This piece feeds water to the backs of two mesh atomisers and lets it flow on, so that no air stays there. The datum is midway between the discs on the front panel's back face, z pointing forward. A silicone seal has two round water chambers, 13 mm across, at x = ±11; its free rear face is at z = -3.05 and should be squeezed by 0.3 mm, which takes about 100 N. The panel has six posts, 4.6 mm across, ending at z = -5 at (±18.6, ±9) and (0, ±9), bored for 2.2 mm screws. Silicone tubes of 3 mm bore arrive along x from both sides, with up to 0.1 bar. A circuit board's edge is at z = -13.6, and a cover lies 13.2 mm below the middle. The yearly number is 100,000.

Water should cross both chambers in one path. It enters through a well at x = 16, near the outer edge of one chamber, crosses a channel 2.2 mm wide and 1.2 mm deep between the two, and leaves by a well at x = -16.

The plate is 2 mm thick, 44.8 x 25.6 mm, with its face at z = -2.75. That gives the 0.3 mm squeeze. The panel's posts enter 4.9 mm sockets and stop on their floors at z = -5, so the screws can't crush the seal further.

The barbs point out along x and taper from 3.6 to 3.4 mm, which stretches the tubes by 13 to 20 %. Their axis is at z = -6.4, behind the plate, and each bore widens from 1.2 mm at its well to 1.5 mm at the barb's tip. ABS moulds these shapes in one piece, with a slide at each end for barb and bore.

The model, in CadQuery:

```python
"""Manifold. Water comes in at one barb, sweeps the backs of both discs, and takes any air out at the other. Four screws stand round each disc."""

import cadquery as cq
from math import radians, tan

WALL = 2
THIN = 1.6
DRAFT = 1
FINE_DRAFT = 0.6
BIG, SMALL = 2.9, 2.2  # thread-forming screws
CLEAR = {BIG: 3.3, SMALL: 2.6}
BARB_D = 3.4
BARB_BORE = 1.2
BARB_L = 7
NOZZLE_X = 11
NOZZLE_SCREW = (18.6, 9)
DISC_FREE = 13
SEAT_GAP = 2.75
NOZZLE_BOSS = 5
MANIFOLD_BARB, MANIFOLD_POST, MANIFOLD_WELL, CHANNEL = (23, -6.4), 7.2, 16, (2.2, 1.2)


def corners(x, y):
    return [(x, y), (-x, y), (-x, -y), (x, -y)]


def lean(height, draft=DRAFT):
    return abs(height) * tan(radians(draft))


def blocks(places, width, length, root, tip, radius=0, draft=DRAFT):
    """Drafted pads, ribs or pockets that have the given size at their root."""
    plan = (
        cq.Workplane("XY", origin=(0, 0, root))
        .pushPoints(places)
        .rect(width - 2 * radius, length - 2 * radius)
    )
    if radius:
        plan = plan.offset2D(radius)
    return plan.extrude(tip - root, taper=draft)


def turned(profile, places):
    """Revolves a profile of (radius, height) about the upright through each place."""
    feature = cq.Workplane("XZ").polyline(profile).close().revolve(360, (0, 0), (0, 1)).val()
    return cq.Workplane("XY").pushPoints(places).eachpoint(lambda loc: feature.moved(loc))


def posts(places, diameter, root, tip, draft=FINE_DRAFT):
    """Round posts that have the diameter at their tip."""
    return turned([(0, root), (diameter / 2 + lean(tip - root, draft), root), (diameter / 2, tip), (0, tip)], places)


def holes(places, diameter, mouth, floor, draft=0, lead=0):
    """Cored holes that have the diameter at their floor, with a lead-in at the mouth."""
    wide, step = diameter / 2 + lean(floor - mouth, draft), lead if floor > mouth else -lead
    entry = [(wide + lead, mouth), (wide, mouth + step)] if lead else [(wide, mouth)]
    return turned([(0, mouth), *entry, (diameter / 2, floor), (0, floor)], places)


def barb(plane):
    """A tapered spigot that points along the plane's x. It stretches a 3 x 5 silicone tube by 13 to 20 %."""
    return (
        cq.Workplane(plane)
        .center(-0.1, 0)
        .polyline([
            (0, 0),
            (0, BARB_D / 2 + lean(BARB_L)),
            (BARB_L - 0.4, BARB_D / 2),
            (BARB_L, BARB_D / 2 - 0.15),
            (BARB_L, 0),
        ])
        .close()
        .revolve(360, (0, 0), (1, 0))
    )


def passage(plane, depth):
    """The bore of a barb, from its tip to the depth behind the plane's origin."""
    return (
        cq.Workplane(plane)
        .polyline([
            (BARB_L, 0),
            (BARB_L, BARB_BORE / 2 + lean(BARB_L + depth, FINE_DRAFT)),
            (-depth, BARB_BORE / 2),
            (-depth, 0),
        ])
        .close()
        .revolve(360, (0, 0), (1, 0))
    )


NOZZLE_BARBS = [
    cq.Plane(origin=(way * MANIFOLD_BARB[0], 0, MANIFOLD_BARB[1]), xDir=(way, 0, 0), normal=(0, -1, 0))
    for way in (1, -1)
]
NOZZLE_SCREWS = corners(*NOZZLE_SCREW) + [(0, -NOZZLE_SCREW[1]), (0, NOZZLE_SCREW[1])]

face, back, (reach, level), (wide, deep) = -SEAT_GAP, -SEAT_GAP - WALL, MANIFOLD_BARB, CHANNEL
rim, bridge = MANIFOLD_POST / 2 + 0.2, 2 * NOZZLE_X - DISC_FREE + 2 * wide
inner = MANIFOLD_WELL - wide / 2 - 1.3

manifold = (
    blocks([(0, 0)], 2 * (NOZZLE_SCREW[0] + rim), 2 * (NOZZLE_SCREW[1] + rim), face, back, rim)
    .union(blocks([(0, 0)], bridge + 2 * THIN, wide + 2 * THIN, back, face - deep - THIN, 2))
    .union(blocks(
        [(way * (reach + inner) / 2, 0) for way in (-1, 1)],
        reach - inner, 4.8, face, level - 2.4, draft=FINE_DRAFT,
    ))
)
for plane in NOZZLE_BARBS:
    manifold = manifold.union(barb(plane))
manifold = (
    manifold
    .union(posts(NOZZLE_SCREWS, MANIFOLD_POST, back, -NOZZLE_BOSS - 1.5))
    .cut(holes(NOZZLE_SCREWS, 2 * SMALL + 0.5, face, -NOZZLE_BOSS, FINE_DRAFT, 0.3))
    .cut(holes(NOZZLE_SCREWS, CLEAR[SMALL], -NOZZLE_BOSS, -NOZZLE_BOSS - 1.5))
    .cut(blocks([(0, 0)], bridge, wide, face, face - deep, 1))
    .cut(blocks([(-MANIFOLD_WELL, 0), (MANIFOLD_WELL, 0)], wide, wide, face, level - 1.1, 0.3, FINE_DRAFT))
)
for plane in NOZZLE_BARBS:
    manifold = manifold.cut(passage(plane, reach - MANIFOLD_WELL))

result = manifold
```
